Four battery blocks stand in a row in a pull-out tray, and need holding down so that they can't climb out when the vehicle brakes or the tray hits its end stop.

The row is 700 long and 295 wide, and weighs 160 kg. From its middle, the tray's end walls offer an M6 thread at 377 each way, facing up, on ledges 7 above the blocks' tops. A foam strip 660 × 50 × 10 goes between blocks and hold-down, and is squeezed to 7. Live terminals 24 across stand 110 either side of the centreline, 30 high. The tray's sides already hold the blocks' lower 130. Above them the end walls stand free, in 3 mm sheet. With the tray in, a steel shelf lies 64 above the blocks' tops. We build 60 a year.

The terminals leave a free lane along the centreline, and both threads lie on it. So the hold-down is a strip, screwed at its ends, with its long edges folded up to a channel: 774 long, 50 wide and 20 high outside, laser cut from 3 mm S235, folded and painted. It lifts off after two screws.

The width matches the foam, though only 38 of it lies flat between the bends. The strip's edges are 25 from the centreline, 73 from the nearest terminal, so the strip can't bridge the poles while it is screwed down. Loose, it can: it is 774 of steel, a block's poles are 220 apart, and paint is no safe insulation. So I ask the battery's designer for an insulating cap on every pole, 24 inside and 30 deep, with a slot for its cable, that stays on while the strip is handled. The strip isn't to be used before the caps are on. With walls of 2, a cap is 28 across and 32 high, and stands 71 from the strip.

The holes are 6.6 at ±377, 10 from the ends. The folded edges leave 44 between them for the screws' heads, and their upper corners are rounded to 4. They end 7 + 20 = 27 above the blocks' tops, lower than the terminals, so the tray still slides in under the shelf.

Flat, at 3 mm, the strip would be a tie, not a beam. The foam would bow it up over the 754 span and press less in the middle than at the ends. The folded edges make it 74 times as stiff. I accept what uneven pressure is left, since the tray's walls hold the blocks sideways.

If a block tries to rise, a flat strip should pull tight, but its ends stand on 3 mm sheet. About 50 N draws each end in by 1.5, and the middle can then rise by √(2 × 377 × 1.5) = 34, which puts live terminals against the shelf. Bending doesn't save a flat strip: even with both ends clamped, 400 N at mid-span, one block's weight, gives 400 × 754 / 8 / 75 = 503 MPa, over twice the yield of 235.

That is why the long edges are folded up. The same 400 N bends the channel by 2, at 400 × 754 / 4 / 587 = 128 MPa, even with its ends free to tilt. With the foam crushed flat, the block rises by about 7 + 2 = 9, and its capped terminals stay 64 − 32 − 9 = 23 below the shelf.

The model, in FreeCAD:

```python
"""Battery strap."""

import FreeCAD as App
import Part
from FreeCAD import Vector

SIDES = (1, -1)  # right, left
PASS = {3: 3.4, 4: 4.5, 5: 5.5, 6: 6.6, 8: 9, 10: 11, 12: 13.5, 16: 17.5}  # clearance holes, ISO 273
TRAY_T = 3
CELL_W = 175
FOAM_W = 50
FOAM_GAP = 7
TRAY_END = 2 * CELL_W + FOAM_GAP
STRAP_FIX = TRAY_END + 20
STRAP_H, STRAP_R = 20, 3  # height of the folded edges, and the bends' inside radius


def rounded_bar(end, half, z0, z1, r):
    """A bar along x, centred on the z axis, its two long lower edges rounded."""
    bar = Part.makeBox(2 * end, 2 * half, z1 - z0, Vector(-end, -half, z0))
    lower = [e for e in bar.Edges
             if abs(e.CenterOfMass.x) < 1e-3 and abs(e.CenterOfMass.z - z0) < 1e-3]
    return bar.makeFillet(r, lower)


half, t = FOAM_W / 2, TRAY_T
end = STRAP_FIX + 10

# the folded edges make it a beam, which holds a rising block
p = rounded_bar(end, half, 0, STRAP_H, STRAP_R + t)
p = p.cut(rounded_bar(end + 1, half - t, t, STRAP_H + 1, STRAP_R))

# upper corners of the folded edges
corners = [e for e in p.Edges
           if abs(abs(e.CenterOfMass.x) - end) < 1e-3 and abs(e.CenterOfMass.z - STRAP_H) < 1e-3]
p = p.makeFillet(4, corners)

holes = [Part.makeCylinder(PASS[6] / 2, TRAY_T + 2, Vector(s * STRAP_FIX, 0, -1)) for s in SIDES]
p = p.cut(holes)

result = p
Part.show(result)
```
